The rover's soil drill uses a string of equal, exchangeable lengths. Four of them, end to end, must fill 460 mm between the drill rod above and the bit below. Eight a year, plus spares.

The bit's shank is a 10 mm spigot, 20 mm long, that points up, cross-drilled 4 mm at 11 mm above its shoulder. The rod above has a matching socket. Joints are locked by 4 × 16 mm spring pins, rated at 11.2 kN in double shear, which must come out with a punch.

The bit cuts 25.4 mm. The string runs through a hardened bush of 26 mm bore, and a brush sweeps the cuttings out of it higher up, so they must travel without a step at the joints. Rotation is right-handed at 120 rpm.

Torque is 15 N m, 22 at peak; pull is 1,000 N. Abrasive soil, and nothing may flake into the sample.

Abrasion and a clean sample rule out plating and soft steel. I use stainless steel 420, hardened after machining, with the spigot ground and the surface passivated.

Four equal lengths make 115 mm each. With a pitch of 23 mm that is exactly five turns, so the pins bring the flutes into line. A joint also fits half a turn off, which shows as a break in the flight. The outside is 25 mm, just under the bit, and the core 15 mm. The flight is 3 mm thick, which leaves a 20 mm wide flute.

Each section has a 10 mm socket below and a spigot 20 mm long above, like the bit's shank. The pin holes cross the core between the flights, where a punch can reach.

At the peak, the pin sees 22 / 0.010 = 2.2 kN on each shear plane, against 5.6 kN. The weakest section is the spigot at its pin hole: 22,000 / 130 mm³ = 170 MPa, low for hardened steel.

The flutes are cut and the spigot turned from bar, then both ends are cross-drilled before hardening.

CAD program (CadQuery, mm):

```python
"""Auger section. Five whole turns long, so that the pins put the flutes in line."""

import cadquery as cq

LEAD_IN, FIT = 0.5, 0.04  # chamfer on seats and spigots; play of a spigot
AUGER_D = 25
AUGER_CORE = 15
AUGER_L = 115
AUGER_PITCH = 23
AUGER_FLUTE = 20
AUGER_FLUTE_START = 1
AUGER_SPIGOT_D = 10
AUGER_SPIGOT = 20
AUGER_PIN = (4, 16)
AUGER_PIN_Z = 11

AUGER_SPIGOT_R = (AUGER_SPIGOT_D - FIT) / 2


def pin_hole(joint, over=0):
    """Across the core, between the flights, above the joint at this height."""
    return (
        cq.Workplane("XZ", origin=(0, AUGER_CORE / 2 + over, joint + AUGER_PIN_Z))
        .circle(AUGER_PIN[0] / 2)
        .extrude(AUGER_CORE + 2 * over)
    )


AUGER_END = [
    (0, AUGER_L + AUGER_SPIGOT),
    (AUGER_SPIGOT_R - LEAD_IN, AUGER_L + AUGER_SPIGOT),
    (AUGER_SPIGOT_R, AUGER_L + AUGER_SPIGOT - LEAD_IN),
    (AUGER_SPIGOT_R, AUGER_L + LEAD_IN),
    (AUGER_SPIGOT_R + LEAD_IN, AUGER_L),
    (0, AUGER_L),
]
AUGER_MOUTH_R = AUGER_SPIGOT_D / 2 + 0.8

# One turn of the flute
helix = cq.Wire.makeHelix(AUGER_PITCH, AUGER_PITCH, AUGER_CORE / 2)
flute = (
    cq.Workplane("XZ")
    .polyline([
        (AUGER_CORE / 2, 0),
        (AUGER_D / 2 + 1, 0),
        (AUGER_D / 2 + 1, AUGER_FLUTE),
        (AUGER_CORE / 2, AUGER_FLUTE),
    ])
    .close()
    .sweep(cq.Workplane(obj=helix), isFrenet=True)
)

# A length of right-handed auger
auger = (
    cq.Workplane("XY")
    .circle(AUGER_D / 2)
    .extrude(AUGER_L)
    .rotate((0, 0, 0), (0, 0, 1), 90)
)
for z in range(-2 * AUGER_PITCH, AUGER_L, AUGER_PITCH):
    auger = auger.cut(flute.translate((0, 0, z + AUGER_FLUTE_START)))

spigot = cq.Workplane("XZ").polyline(AUGER_END).close().revolve(360, (0, 0, 0), (0, 1, 0))

# Blind socket for the spigot, with the drilled hole a little deeper
ream_r, ream_depth = AUGER_SPIGOT_D / 2, AUGER_SPIGOT + 1.5
drill_r, drill_depth = (AUGER_SPIGOT_D - 0.25) / 2, AUGER_SPIGOT + 2.5 + 0.3 * AUGER_SPIGOT_D
socket = (
    cq.Workplane("XZ")
    .polyline([
        (0, 0),
        (AUGER_MOUTH_R, 0),
        (ream_r, AUGER_MOUTH_R - ream_r),
        (ream_r, ream_depth),
        (drill_r, ream_depth),
        (drill_r, drill_depth),
        (0, drill_depth),
    ])
    .close()
    .revolve(360, (0, 0, 0), (0, 1, 0))
)

result = (
    auger.union(spigot)
    .cut(socket)
    .cut(pin_hole(0, over=1))
    .cut(pin_hole(AUGER_L))
)
```
